This plate ties the tops of a robot torso's two side plates together and carries the neck drive; 100 are needed a year. With x forward and y left of the neck axis, the side plates' inner faces are at y ±62 and each has two M4 screws at x ±44, in the middle of an 8 mm high band; an arm held out with 10 kg pulls its side plate outward with about 320 N at this level. The neck drive (50 mm across, 24 N m peak) stands on top with a 30 mm pilot 2 high, six M2 bolts on a 45 circle from 30°, which reach 3 mm below its face, and two 2 mm dowels at 120° and 300°, cables rise through its middle, and a cover's M3 screws come down at x −40, y ±48.

The plate has two jobs: to hold the side plates at their distance, and to give the neck a stiff, square seat. I mill it from 6061, since the loads are low: 320 N shared by two M4 screws is little for either screw or thread.

The whole 8 mm band is used as thickness, because the M4 threads enter the edge and so have 2 mm of metal above and below. They run 12 mm deep. The plate is 100 mm long, which leaves 6 mm beyond the screws' middles.

The centre has a 30 mm through hole that locates the drive and passes the cables. Round it a solid strip 62 mm wide backs the whole 50 mm drive. On each side of that strip a window of 66 × 22 mm takes out metal, and leaves a 9 mm rim along the side plate. The cover's two M3 threads go straight into the rear corners, so no extra bracket is needed.

CAD program (OpenSCAD, mm):

```openscad
// Torso top plate. The origin is on the neck axis, 504 mm below the plate's top face; z is up.

$fn = 96;
eps = 0.01;

DOWEL_PLAY = 0.02;
LEAD = 0.4;  // lead-in chamfer

// The small joint drive, which the plate carries
bolts = [6, 2, 45];  // through bolts: count, size, circle
window = 30;  // rear pilot
stack_pin = 120;  // angle of the two dowels through ring, housing and cover into the link

PLATE = 8;
FRAME_X = 50;
FRAME_Y = 62;
FRAME_TOP = 504;
TOP_SCREWS = [for (x = [-44, 44]) [x, FRAME_TOP - PLATE / 2]];
YOKE_WELLS = [for (y = [-48, 48]) [-40, y]];

under = FRAME_TOP - PLATE;

// Points of a bolt circle
function circle_of(count, diameter, first) =
    [for (k = [0 : count - 1]) let (a = first + 360 * k / count) diameter / 2 * [cos(a), sin(a)]];

// Holes through the plate
module bores(points, diameter) {
    for (p = points)
        translate([p[0], p[1], under - eps])
            cylinder(d = diameter, h = PLATE + 2 * eps);
}

// Chamfers the mouth of a bore in the plate's top face.
module lead_in(diameter) {
    translate([0, 0, FRAME_TOP - LEAD])
        cylinder(r1 = diameter / 2, r2 = diameter / 2 + LEAD + eps, h = LEAD + eps);
}

// What a link needs to carry a drive: the pilot window, the dowels' holes and the bolts' threads.
module cut_drive_seat() {
    bores([[0, 0]], window);
    lead_in(window);
    // the bolts straddle the x axis, where the cable runs
    bores(circle_of(bolts[0], bolts[2], 180 / bolts[0]), bolts[1]);
    bores(circle_of(2, bolts[2], stack_pin), bolts[1] + DOWEL_PLAY);
}

// A rectangle between two corners, with rounded corners
module outline(low, high, r) {
    offset(r = r) offset(delta = -r)
        translate(low) square(high - low);
}

difference() {
    translate([0, 0, under])
        linear_extrude(PLATE)
            outline([-FRAME_X, -FRAME_Y], [FRAME_X, FRAME_Y], 2);

    for (s = [1, -1]) {
        translate([0, 0, under - eps])
            linear_extrude(PLATE + 2 * eps)
                outline([-30, s * 42 - 11], [36, s * 42 + 11], 7);
        for (p = TOP_SCREWS)
            translate([p[0], s * (FRAME_Y - 12), p[1]])
                rotate([-s * 90, 0, 0])
                    cylinder(d = 4, h = 12 + eps);
    }
    cut_drive_seat();
    bores(YOKE_WELLS, 3);
}
```
